- What it does: holds the outer ring of a crossed roller bearing in the housing of a powered ankle joint, and carries the shaft seal in front of it.
- Datum: the housing's front face. Distances count outward from it.
- Bearing: outer ring 66 mm outside and 59 mm inside, standing 1 mm proud of the face. Its inner ring turns and must stay free.
- Seal: 63 mm outside, 5 mm wide, on a 55 mm shaft. It must lie between 2 and 7 mm.
- Housing: six M3 threads on a 74 mm circle, and a 1 mm O-ring just outside the bearing.
- Room: a bore of 80.6 mm round it. A belt passes 8.2 mm out.
- Load: the bearing is tilted with 22 N m.
- Grease inside, dust outside.
- Yearly need: 30.

One ring does both jobs, so seal and bearing share a centre. It is turned from 6061 aluminium. The load is light: 22 N m puts 2 x 22 / (6 x 0.037) = 198 N on the worst screw.

An inner lip, 61 mm in bore and 1 mm thick, separates the two seats. On one side it presses the bearing's outer ring only. On the other it stops the seal in its 63 mm seat.

The recess over the bearing is 0.9 mm deep, while the ring stands 1 mm proud. That leaves 0.1 mm to the housing, so the screws clamp the bearing, and the O-ring closes the gap.

The flange is 80 mm across and 3.4 mm thick. The seal's boss is 68 mm across, which just lets 5.5 mm screw heads sit beside it. The front ends at 7 mm, 1.2 mm short of the belt.

CAD program (build123d, mm):

```python
"""Bearing retainer. The housing's front face is at z = 14, and outward from it is toward -Z."""

from math import cos, radians, sin
from typing import NamedTuple
from build123d import *

CLEAR = {2.5: 2.7, 3: 3.4, 4: 4.5, 5: 5.5, 6: 6.6}
LEAD_IN = 0.5
DOWN = (Align.CENTER, Align.CENTER, Align.MAX)


class Holes(NamedTuple):
    """A pattern of like holes. Each place is a mouth, with its -Z pointing into the piece."""
    places: list
    d: float
    depth: float
    tap: float = 0
    thread: float = 0
    sink: float = 0
    counterbore: tuple = ()
    reamed: bool = False
    pointed: bool = False  # it ends in the drill's cone


def circle_of(radius, angles):
    """Points on a circle; angles count from +Y toward +X."""
    return [(radius * sin(radians(a)), radius * cos(radians(a))) for a in angles]


def from_below(points, z):
    return [Pos(x, y, z) * Rot(180, 0, 0) for x, y in points]


def clearance(places, size, depth, **more):
    return Holes(places, CLEAR[size], depth, **more)


BEARING_D = 66
BEARING_Z = (13, 21)
SEAL_D = 63
SEAL_Z = (7, 12)
RELIEF_D = 61                                              # shoulders touch the outer ring only
NIP = 0.1
HOUSING_Z = (14, 43)
LUG_ANGLES = range(30, 360, 60)
RETAINER_BOLTS = circle_of(37, LUG_ANGLES)
RETAINER_D, RETAINER_BOSS_D, RETAINER_SEAT_Z, RETAINER_BACK = 80, 68, 10.5, HOUSING_Z[0] - NIP
RETAINER_PROFILE = [(SEAL_D / 2, SEAL_Z[0], LEAD_IN), (RETAINER_BOSS_D / 2, SEAL_Z[0], LEAD_IN), (RETAINER_BOSS_D / 2, RETAINER_SEAT_Z),
                    (RETAINER_D / 2, RETAINER_SEAT_Z, 0.3), (RETAINER_D / 2, RETAINER_BACK, 0.3), (BEARING_D / 2, RETAINER_BACK, 0.2),
                    (BEARING_D / 2, BEARING_Z[0]), (RELIEF_D / 2, BEARING_Z[0]), (RELIEF_D / 2, SEAL_Z[1]), (SEAL_D / 2, SEAL_Z[1])]
RETAINER_HOLES = clearance(from_below(RETAINER_BOLTS, RETAINER_SEAT_Z), 3, RETAINER_BACK - RETAINER_SEAT_Z)


def drill(*patterns):
    """Cuts patterns of holes into the piece that is being built."""
    for holes in patterns:
        with Locations(*holes.places):
            Cylinder(holes.d / 2, holes.depth, align=DOWN, mode=Mode.SUBTRACT)
            if holes.tap:
                Cylinder(holes.tap / 2, holes.thread, align=DOWN, mode=Mode.SUBTRACT)
            if holes.sink:
                Cone(holes.d / 2, holes.sink / 2, (holes.sink - holes.d) / 2, align=DOWN, mode=Mode.SUBTRACT)
            if holes.counterbore:
                Cylinder(holes.counterbore[0] / 2, holes.counterbore[1], align=DOWN, mode=Mode.SUBTRACT)
            if holes.pointed:
                with Locations((0, 0, -holes.depth)):
                    Cone(0, holes.d / 2, 0.3 * holes.d, align=DOWN, mode=Mode.SUBTRACT)


def chamfered(profile):
    """The corners of a profile, with its chamfers cut."""
    corners = []
    for k, (r, z, *size) in enumerate(profile):
        here = Vector(r, z)
        neighbours = (profile[k - 1], profile[(k + 1) % len(profile)])
        corners += [here + (Vector(n[:2]) - here).normalized() * size[0] for n in neighbours] if size else [here]
    return [(p.X, p.Y) for p in corners]


def section(profile):
    """Half the section of a round piece."""
    with BuildSketch(Plane.XZ) as half:
        Polygon(*chamfered(profile), align=None)
    return half.sketch


with BuildPart() as retainer:
    revolve(section(RETAINER_PROFILE), Axis.Z)
    drill(RETAINER_HOLES)

result = retainer.part
```
